- Closes each end of a sliding deck and stops its travel against a fixed pin. Two per machine, 300 a year; one design should fit both ends.
- Datum: middle of the deck's end face, at its underside; mm.
- Deck: 102 wide, 10 thick. M3 threads in its underside, 5 from the end, 31 either side of the middle, 6.7 deep.
- Stop pin: 6 in diameter, 39.5 to one side of the middle (the other side at the other end), its top 1.5 below the underside.
- Also below the deck: rails out to 24.5 either side; carriages, 3.5 down, which come within 4 of the end face at full travel; a fixed plate 5.5 down.
- Load: 41 N from the stalled drive, plus the knock of arrival.
- The ends sweep over the bench beside people's hands, and are wiped with 70 % ethanol.
- At rest there are 5 mm free beyond each end of the deck: the machine may be 810 long, and the deck is 800.

The stop sets the height. The face hangs 4.5 mm below the deck, so it overlaps the pin by 3 mm and still clears the fixed plate by 1 mm. This lip runs the full width, and the part is symmetrical; it therefore meets the pin at whichever end it is fitted.

Two tongues reach 10 mm under the deck and are screwed from below, which keeps the visible face free of holes. There are 12 mm between rail and stop pin, and a tongue 10 mm wide fits. It is 3 mm thick, because at full travel the carriages pass 0.5 mm beneath it. For the same reason the screws are countersunk.

I mill it from aluminium and anodise it. The face is 5 mm thick: 41 N acting 3 mm below the deck, on only 10 mm of width, gives 41 x 3 / 42 = 3 MPa. The knock is still to be tested.

The outer upright corners have 2 mm chamfers, since hands are near.

CAD program (CadQuery, mm):

```python
"""Deck end. From the brief's datum x runs across the deck, y up and z outward."""

import cadquery as cq


def row(count, pitch, middle=0):
    return [middle + (k - (count - 1) / 2) * pitch for k in range(count)]


CLEAR = {2.5: 2.9, 3: 3.4, 4: 4.5, 5: 5.5}
COUNTERSINK = {2.5: 5.7, 3: 6.8, 5: 11.3}
DECK_W = 102
DECK_T = 10
END_T = 5
END_DROP = 4.5
END_CHAMFER = 2
TONGUE, TONGUE_T, TONGUE_YS = 10, 3, row(2, 62)

end = (
    cq.Workplane("XY", origin=(0, -END_DROP, 0))
    .box(DECK_W, DECK_T + END_DROP, END_T, centered=(True, False, False))
    .edges("|Y and >Z")
    .chamfer(END_CHAMFER)
)

# two tongues reach under the deck
tongues = (
    cq.Workplane("XY", origin=(0, -TONGUE_T, -TONGUE))
    .pushPoints([(y, 0) for y in TONGUE_YS])
    .box(TONGUE, TONGUE_T, TONGUE, centered=(True, False, False))
)
end = end.union(tongues)

end = (
    end.copyWorkplane(cq.Workplane("XZ", origin=(0, -TONGUE_T, 0)))
    .pushPoints([(y, -TONGUE / 2) for y in TONGUE_YS])
    .cskHole(CLEAR[3], COUNTERSINK[3], 90)
)

result = end
```
